The socket receives the slicing attachment of a food grater and takes its cutting torque, 12 N m and 35 N m in a jam; 50,000 a year, splashed with juice. Forward from its seat on the machine's nose, with angles anticlockwise from the control side as seen from the front, a 36.1 mm hub enters 3 mm and three M4 screws come from behind on a 58 mm circle at 40°, 160° and 280°; a collar seats at 8 mm, held by 2.9 mm screws from behind on a 61 mm circle at 127°, 240° and 351°. The attachment's neck, 36 mm growing to 36.6 mm, has lugs to 22.3 mm radius from 9.5 to 22.4 mm, 12 mm wide at 90° and 9 mm at 210° and 330°, widening 1.5° a side; a lock ring turns at 22.5 mm, and a 4 mm ball with a 4 mm wide spring, 12.5 mm long when free and 9.5 mm as fitted, presses on it at 30.5 mm radius and 303°.

Torque passes through the flanks of the three lugs. In a jam each takes 35 / (3 x 0.0204) = 572 N, about 11 MPa on its flank if they share evenly. Die-cast aluminium A380 carries that easily, and a food-grade powder coat guards it against juice.

A central tube guides the neck with about 0.3 mm a side. Its bore also locates the socket on the hub, with the same clearance. Thick bosses wall in the three slots, which are 0.3 mm wider than the lugs and widen toward the front at the same 1.5°. That taper is draft for the die and a lead-in for the neck. The tube stops 0.2 mm short of the lock ring.

The disc round the tube is hollow behind, with bosses tapped M4 for the screws. Three plain holes pass the collar's screws. The ball and spring sit in a blind hole 4.2 mm wide and 12 mm deep, drilled from the front, so juice can't pass through it.

The part in CadQuery (millimetres):

```python
"""Socket. z runs forward along its axis, with the seat on the nose at z = 106; x points to the control side and y up."""

from math import cos, radians, sin, sqrt, tan
import cadquery as cq

WALL = 2.5
NOSE_FRONT = 106
SOCKET_R, SOCKET_FACE = 39, 114
LOCK_Z = 128.5
LOCK_SCREW_R, COLLAR_SCREWS = 30.5, (127, 240, 351)
SOCKET_SCREW_R, SOCKET_SCREWS = 29, (40, 160, 280)
BALL_D, BALL_ANGLE, DIMPLE_D = 4, 303, 3.2
BALL_Z = LOCK_Z + DIMPLE_D / 2 - BALL_D / sqrt(2)
SPRING_D = 4
SPRING_WIRE = 0.6
SPRING_L = 9.5
SPRING_Z = BALL_Z - sqrt((BALL_D / 2) ** 2 - (SPRING_D / 2 - SPRING_WIRE) ** 2) - SPRING_L
NECK_R = 18
LUG_R = 22.3
LUGS = ((90, 12), (210, 9), (330, 9))  # angle and width: the wide lug lets the attachment fit only upright
HUB_END = 109


def slope(angle):
    return tan(radians(angle))


def polar(r, angle):
    return r * cos(radians(angle)), r * sin(radians(angle))


def revolved(*points):
    """A solid turned about z, through corners (r, z) or (r, z, rounding)."""
    face = cq.Face.makeFromWires(cq.Wire.makePolygon([cq.Vector(p[0], 0, p[1]) for p in points], close=True))
    for r, z, rounding in (p for p in points if len(p) == 3):
        corner = cq.selectors.NearestToPointSelector((r, 0, z)).filter(face.Vertices())
        face = face.fillet2D(rounding, corner)
    return cq.Workplane("XZ").add(face).revolve(360, (0, 0, 0), (0, 1, 0))


def lug_block(r, z, length, width, rounding, angle, taper):
    """A tapered block with rounded corners, centred at radius r and turned to the lug's angle."""
    outline = cq.Sketch().rect(length, width).vertices().fillet(rounding)
    return (
        cq.Workplane("XY", origin=(r, 0, z))
        .placeSketch(outline)
        .extrude(top - SOCKET_FACE, taper=taper)
        .rotate((0, 0, 0), (0, 0, 1), angle)
    )


floor, top, bore = SOCKET_FACE - WALL, LOCK_Z - 0.2, NECK_R + 0.2
socket = revolved((SOCKET_R, NOSE_FRONT), (SOCKET_R - 0.7, SOCKET_FACE, 0.5), (bore + 3.4, SOCKET_FACE, 1), (bore + 2.9, top), (bore, top), (bore, NOSE_FRONT),
                  (bore + 3, NOSE_FRONT), (bore + 3.3, floor, 1), (SOCKET_R - 3, floor, 1), (SOCKET_R - WALL, NOSE_FRONT))

# walls of the lug slots, and the detent's boss
for a, w in LUGS:
    socket = socket.union(lug_block(LUG_R - 0.5, SOCKET_FACE, 7, w + 6, 2.5, a, 2))
boss = (
    cq.Workplane("XY", origin=(*polar(LOCK_SCREW_R, BALL_ANGLE), SOCKET_FACE))
    .circle(4)
    .extrude(top - SOCKET_FACE, taper=2)
)
socket = socket.union(boss)

socket_screws = cq.Workplane("XY", origin=(0, 0, NOSE_FRONT)).pushPoints([polar(SOCKET_SCREW_R, a) for a in SOCKET_SCREWS])
post = cq.Solid.makeCone(4, 4.3, floor - NOSE_FRONT)
socket = socket.union(socket_screws.eachpoint(lambda loc: post.moved(loc), True))
socket = socket.cut(socket_screws.circle(2).extrude(SOCKET_FACE - NOSE_FRONT))

for a, w in LUGS:
    socket = socket.cut(lug_block(LUG_R - 4.8, SOCKET_FACE + 0.5, 10, w + 0.3, 0.8, a, -1.5))
socket = socket.cut(revolved((0, NOSE_FRONT), (bore + 0.15, NOSE_FRONT), (bore, HUB_END + 1), (bore + 0.45, top), (0, top)))

collar_screws = cq.Workplane("XY", origin=(0, 0, floor)).pushPoints([polar(LOCK_SCREW_R, a) for a in COLLAR_SCREWS])
screw_hole = cq.Solid.makeCone(1.65, 1.75, WALL)
socket = socket.cut(collar_screws.eachpoint(lambda loc: screw_hole.moved(loc), True))

# the detent's spring pocket, with a countersunk mouth and a conical end
pocket = SPRING_D / 2 + 0.1
pocket_end = SPRING_Z - 0.06
spring_pocket = revolved((0, pocket_end - pocket * slope(31)), (pocket, pocket_end), (pocket, top - 0.2 / slope(41)), (pocket + 0.2, top), (0, top))
socket = socket.cut(spring_pocket.translate((*polar(LOCK_SCREW_R, BALL_ANGLE), 0)))

result = socket
```
